Four of these carry a robot's front bumper, guide it and limit its stroke. The bumper plate is 2 mm thick with a 3.4 mm hole for each. Measured back from the plate's rear face, the hull's front wall begins at 25 mm and ends at 27 mm when the bumper is at rest. The wall's holes are 6.5 mm.

The bumper must move back 9 mm and then stop firmly. It must not come off forward: a washer 9 mm wide with a 3.2 mm hole will bear on the wall's inner side. It should also be free to tilt a little when hit at one end. At worst the 5.8 kg robot runs into a wall at 1.05 m/s, which is 3.2 J. Two foam pads of 38 x 28 mm between the plate and the hull's plywood wall brake it during the stroke; what they leave comes on the four stops. Outdoors, with dust. Four a year.

A stepped round part does the guiding and the stopping together, so I turn it from aluminium bar.

The thick end is 10 mm in diameter and 16 mm long. From the plate to the wall is 25 mm, so the shoulder meets the wall after exactly 9 mm. It bears on a ring from 6.5 to 10 mm in diameter, 45 mm². Until then the pin slides freely and brakes nothing. With soft pads nearly all of the 3.2 J comes on the stops: if the wall gives 2 mm, that is 1600 N on average, or 400 N and 9 MPa on each, and the 2 mm plywood may crack. So before the bumper is built, the pads must be chosen of a firm foam that takes the 3.2 J within the 9 mm: 355 N on average, or 0.17 MPa over both pads.

The stem is 6 mm in the 6.5 mm hole. That clearance lets the bumper tilt and keeps dust from jamming it. The total length of 27 mm brings the stem's end level with the wall's inner face, where the washer stops it.

A 2.5 mm hole runs right through and is tapped M3 for 9 mm from each end: one screw holds the plate, the other the washer. The outer edges at both ends are broken by 0.3 mm.

CAD program (build123d, mm):

```python
"""Bumper pin."""

from build123d import *

PLY = 2
M3_CORE = 2.5
BUMPER_TRAVEL = 9
PAD_T = 25
BUMPER_PIN_D = 10
BUMPER_STEM_D = 6
BUMPER_PIN_L = PAD_T + PLY
BUMPER_SHOULDER = PAD_T - BUMPER_TRAVEL
EDGE = 0.3
TAPPED = 9
CUT = Mode.SUBTRACT


def outline(*points, mode=Mode.ADD):
    """A polygon through these points, whichever way round they run."""
    area = sum(a[0] * b[1] - b[0] * a[1] for a, b in zip(points, points[1:] + points[:1]))
    Polygon(*(points if area > 0 else points[::-1]), align=None, mode=mode)


def pegs(d, z0, z1, points=((0, 0),), mode=Mode.ADD):
    """Cylinders along z in the open part."""
    with Locations(*[(x, y, (z0 + z1) / 2) for x, y in points]):
        Cylinder(d / 2, abs(z1 - z0), mode=mode)


def bores(d, z0, z1, points=((0, 0),)):
    pegs(d, z0, z1, points, CUT)


def section(*points):
    """Half the section of a round piece, as (radius, z)."""
    with BuildSketch(Plane.XZ) as half:
        outline(*points)
    return half.sketch


r, stem, core = BUMPER_PIN_D / 2, BUMPER_STEM_D / 2, M3_CORE / 2
with BuildPart() as pin:
    revolve(section((core, 0), (r - EDGE, 0), (r, EDGE), (r, BUMPER_SHOULDER), (stem, BUMPER_SHOULDER), (stem, BUMPER_PIN_L - EDGE), (stem - EDGE, BUMPER_PIN_L), (core, BUMPER_PIN_L)), Axis.Z)
    bores(3, 0, TAPPED)
    bores(3, BUMPER_PIN_L - TAPPED, BUMPER_PIN_L)

result = pin.part
```
